Three of these hold a die-cast aluminium ring, which yields at 160 MPa, to an aluminium body; that makes 9,000 a year. Each stands on a 43 mm circle in a rim that reaches only from 18 to 25 mm radius, passes a 5.3 mm hole, and bears in a counterbore 5.5 mm deep, 24.5 mm from the start of an M5 thread that is 10 mm deep. Blows twist the ring with up to 7.3 N·m, the head must stay below the rim, and oil mist and damp occur.

A standard M5 cap head is 8.5 mm wide and would stand out of the 7 mm rim on both sides. I use a 7 mm head, 4.5 mm high, which fits the rim exactly and stays 1 mm below its face. At 9,000 a year it can be cold headed from 304 wire and its thread rolled.

The smaller head bears on only π/4 × (7² − 5.3²) = 16.4 mm². Tightened to 2 N·m, the screw pulls about 2 kN and presses the aluminium with 122 MPa, under its 160 MPa. Three screws then hold 3 × 2,000 × 0.15 × 21.5 mm = 19 N·m by friction, well over the 7.3 N·m.

A length of 32 mm puts 7.5 mm of thread into the body, one and a half diameters, and stops 2.5 mm short of the thread's end. The socket takes a 4 mm key.

The model, in FreeCAD:

```python
"""Ring screw."""

from math import cos, radians, sin

import FreeCAD as App
import Part
from FreeCAD import Vector

EDGE = 0.2  # broken edges
LEAD = 0.3  # lead-in chamfers
M2_5, M4, M5 = 2.5, 4, 5
PITCH = {M2_5: 0.45, M4: 0.7, M5: 0.8}
SMALL_HEAD_D, SMALL_HEAD_H, SMALL_HEAD_KEY, SMALL_HEAD_SOCKET = 7, 4.5, 4, 2.8  # M5 with a reduced head
RING_SCREW_L = 32


def half_section(points):
    """A face of (radius, z) corners, to be revolved about Z."""
    corners = [Vector(r, 0, z) for r, z in points]
    return Part.Face(Part.makePolygon(corners + corners[:1]))


def socket_mouth(key, top):
    """(radius, z) of the chamfer that leads the key into a hexagon socket."""
    corner = key / 2 / cos(radians(30)) + EDGE / 2
    return [(corner, top), (key / 2 - EDGE / 2, top - LEAD), (0, top - LEAD)]


def cap_head(d, height):
    return [(d / 2, 0), (d / 2, height - LEAD), (d / 2 - LEAD, height)]


d = M5
length = RING_SCREW_L
head = cap_head(SMALL_HEAD_D, SMALL_HEAD_H)
key = SMALL_HEAD_KEY
socket = SMALL_HEAD_SOCKET

top, tip = head[-1][1], PITCH[d] / 2
section = half_section([(0, -length), (d / 2 - tip, -length), (d / 2, tip - length), (d / 2, 0), *head, *socket_mouth(key, top)])
screw = section.revolve(Vector(0, 0, 0), Vector(0, 0, 1), 360)

radius = key / 2 / cos(radians(30))
hexagon = Part.makePolygon([Vector(radius * cos(radians(a)), radius * sin(radians(a)), top) for a in range(0, 361, 60)])
screw = screw.cut(Part.Face(hexagon).extrude(Vector(0, 0, -socket)))

result = screw
Part.show(result)
```
